- The thigh side of a leg brace's knee hinge: it holds the bearing's outer ring and connects it to the thigh link.
- Datum: knee axis, y up, and the link's mating plane at z = 0, with z outward.
- Bearing: 20 × 32 × 7, from z = -0.5 to -7.5. It must not come out inward.
- The other half of the hinge turns behind, with its face at z = -9.5. Its 23 mm shoulder reaches up to the bearing.
- The shank plate turns round the hub in a 47 mm opening.
- The link lies on z = 0 from y = 26 upward and is held by M4 screws at y = 43, 67 and 96.
- This piece swings with the link by 5 degrees about y = 120, between two stop faces of the thigh cuff that reach up to y = 105. The front one stands 8 mm from the middle line; the rear one leans back by the 5 degrees. They take up to 550 N from this piece.
- Knee torque: 14 N m each stride, 20 N m at most.
- Visible, and touched by sweat.
- Four a year.

A bearing seat, three threads and a stop face in one thin piece point to metal. I mill it from 6061 plate, with outline, seat and threads in one set-up, so that the seat is true to the bar. The back is faced in a second set-up, and the piece is anodised with seat and threads masked.

It is 8.5 mm thick, which leaves 1 mm to the turning half behind. The ring is 45 mm across and clears the shank plate's opening by 1 mm all round. The seat is 31.975 mm for a press fit. A 1 mm lip with a 29.5 mm window holds the bearing from behind and clears the 23 mm shoulder.

The bar is 16 mm wide, to meet the cuff's stops, and ends at y = 104, with 4 mm blends at the ring. Three 8 mm holes lighten it. Even if the bar alone took all 20 N m there, the remaining section of 317 mm³ would see 63 MPa, far below the alloy's yield.

CAD program (build123d, mm):

```python
"""Upper hub. Its origin is on the knee axis, with y up and z outward; the link's mating plane, the brief's z = 0, is at z = 13.5 here."""

from functools import cache
from build123d import *

BEARINGS = {"623": (3, 10, 4), "624": (4, 13, 5), "685": (5, 11, 5), "695": (5, 13, 4), "6801": (12, 21, 5), "6804": (20, 32, 7)}
LEAD_IN = 0.3
HUB_R = 22.5
UPPER_HUB_Z = (5, 13.5)
UPPER_BAR_W = 16
UPPER_BAR_L = 104
BAR_BLEND = 4
HUB_WINDOW = 29.5
LINK_SCREWS = (43, 67)
TOP_SCREW = 96
BAR_HOLE_D, BAR_HOLES = 8, (55, 76.5, 86.5)  # in the upper bar, under the link
DOWN = (Align.CENTER, Align.CENTER, Align.MAX)
Z = Vector(0, 0, 1)


def at(point, axis=Z, side=1, x_dir=None):
    """A place with its z along axis; side -1 mirrors it to the left."""
    flip = lambda v: Vector(side * Vector(v).X, Vector(v).Y, Vector(v).Z)
    return Location(Plane(flip(point), x_dir=flip(x_dir), z_dir=flip(axis)) if x_dir else Plane(flip(point), z_dir=flip(axis)))


def outline(points, plane=Plane.XY, radius=0):
    with BuildSketch(plane) as sketch:
        with BuildLine():
            Polyline(*points, close=True)
        make_face()
        if radius:
            fillet(sketch.vertices(), radius)
    return sketch.sketch


def hole(point, d, depth, axis=Z):
    """A hole from point into the work; axis points out of its mouth."""
    with Locations(at(point, axis)):
        Cylinder(d / 2, depth, align=DOWN, mode=Mode.SUBTRACT)


def lead_in(r, z, along, out=1):
    """A chamfered corner at (r, z): first the point on the face, then the one on the round; along is the way into the piece."""
    return [(r + out * LEAD_IN, z), (r, z + along * LEAD_IN)]


def bored(outside, d):
    return [*outside, (d / 2, outside[-1][1]), (d / 2, outside[0][1])]


KNEE_FLOOR = UPPER_HUB_Z[0] + 1  # top of the 1 mm lip, which keeps the bearing from coming out inward
KNEE_BORE = BEARINGS["6804"][1] - 0.025  # grips a 6804 bearing


def hub_outline(width, reach):
    """A round hub with a bar that reaches up or down."""
    with BuildSketch() as sketch:
        Circle(HUB_R)
        with Locations((0, reach / 2)):
            Rectangle(width, abs(reach))
        fillet(sketch.vertices().filter_by(lambda v: abs(abs(v.X) - width / 2) < 0.01), BAR_BLEND)
    return sketch.sketch


@cache
def make_upper_hub():
    low, top = UPPER_HUB_Z
    with BuildPart() as hub:
        extrude(Pos(0, 0, low) * hub_outline(UPPER_BAR_W, UPPER_BAR_L), top - low)
        seat = KNEE_BORE / 2
        revolve(outline(bored([(HUB_WINDOW / 2, low), (HUB_WINDOW / 2, KNEE_FLOOR), (seat, KNEE_FLOOR), *lead_in(seat, top, -1)[::-1]], 0), Plane.XZ),
            Axis.Z, mode=Mode.SUBTRACT)
        for y in (*LINK_SCREWS, TOP_SCREW):
            hole((0, y, top), 4, top - low)
        for y in BAR_HOLES:
            hole((0, y, top), BAR_HOLE_D, top - low)
    return hub.part


result = make_upper_hub()
```
